Design the soft outside of an omni wheel's roller. Dimensions are from the roller's middle, along its own axis.

- It surrounds a nylon sleeve 18.6 mm long, which is 7 mm across at the ends and 7.3 mm beside a central collar of 8.6 x 2 mm. The sleeve's ends must stay bare, as they rub on the wheel.
- The roller's axis lies 23.3 mm from the wheel's axis, at right angles to it.
- Ten rollers in two staggered rows share the rim of a wheel that must roll as a 60 mm circle without bumps.
- The wheel's window leaves 7.2 mm from the roller's axis at the middle.
- It needs grip on smooth indoor floors, under up to 4.7 N.
- No glue; 80,000 a year.

For the wheel to roll round, the barrel's outline has to be an arc of 30 mm radius. With the axis at 23.3 mm, that makes it 13.4 mm across at the middle and 10.6 mm at the ends. It clears the window by 0.4 mm, seam included.

TPE grips smooth floors and can be injected straight over the sleeve, which replaces glue. It closes round the collar and so cannot slide off.

The length is 18 mm, leaving 0.3 mm of sleeve bare at each end. After the 0.6 mm edge radius it covers about 33 of the 36 degrees that are each roller's share. In the gap the wheel drops about 0.01 mm, which nobody will feel.

The mould parts at the largest diameter, so both halves pull off freely. This leaves a seam 0.3 mm wide and 0.08 mm high round the middle. A shallow round mark, 1.8 mm across, lies beside it, and the soft tread gives enough to release it.

CAD program (CadQuery, mm):

```python
"""Roller tread. Barrel whose outline follows the rolling circle, with the mould's seam round its middle and a round mark beside it."""

import math
import cadquery as cq

WHEEL_D = 60
DRAFT = 1
ROLLER_D, TREAD_L, TREAD_EDGE_R = 13.4, 18, 0.6
SEAM_W, SEAM_H = 0.3, 0.08
DIMPLE_D, DIMPLE_DEPTH, DIMPLE_AT = 1.8, 0.15, 2.5  # the round mould mark beside the seam
CORE_D = 7
CORE_L = 18.6
CORE_COLLAR_D = 8.6
CORE_COLLAR_W = 2
PIN_R = (WHEEL_D - ROLLER_D) / 2


def core_profile():
    """Outside of half a roller core, from its middle to its end."""
    lean = math.tan(math.radians(DRAFT))
    return [(CORE_COLLAR_D / 2, 0), (CORE_COLLAR_D / 2, CORE_COLLAR_W / 2), (CORE_D / 2 + (CORE_L - CORE_COLLAR_W) / 2 * lean, CORE_COLLAR_W / 2), (CORE_D / 2, CORE_L / 2)]


def radius(z):
    return math.sqrt((WHEEL_D / 2) ** 2 - z ** 2) - PIN_R


# the edge rounding touches the rolling circle at height edge_z and the end face at radius edge_x
inner_r = WHEEL_D / 2 - TREAD_EDGE_R
edge_z = (TREAD_L / 2 - TREAD_EDGE_R) * (WHEEL_D / 2) / inner_r
edge_x = math.sqrt(inner_r ** 2 - (TREAD_L / 2 - TREAD_EDGE_R) ** 2) - PIN_R

core = (
    cq.Workplane("XZ")
    .polyline([(0, 0), *core_profile(), (0, CORE_L / 2)])
    .close()
    .revolve(360, (0, 0, 0), (0, 1, 0))
)

tread = (
    cq.Workplane("XZ")
    .moveTo(0, 0)
    .lineTo(ROLLER_D / 2 + SEAM_H, 0)
    .lineTo(radius(SEAM_W / 2), SEAM_W / 2)
    .threePointArc((radius(TREAD_L / 4), TREAD_L / 4), (radius(edge_z), edge_z))
    .tangentArcPoint((edge_x, TREAD_L / 2), relative=False)
    .lineTo(0, TREAD_L / 2)
    .close()
    .revolve(360, (0, 0, 0), (0, 1, 0))
    .cut(core)
    .mirror("XY", union=True)
)

ball = (DIMPLE_D ** 2 / 4 + DIMPLE_DEPTH ** 2) / (2 * DIMPLE_DEPTH)
dimple = cq.Workplane("XY", origin=(0, radius(DIMPLE_AT) + ball - DIMPLE_DEPTH, DIMPLE_AT)).sphere(ball)

result = tread.cut(dimple)
```
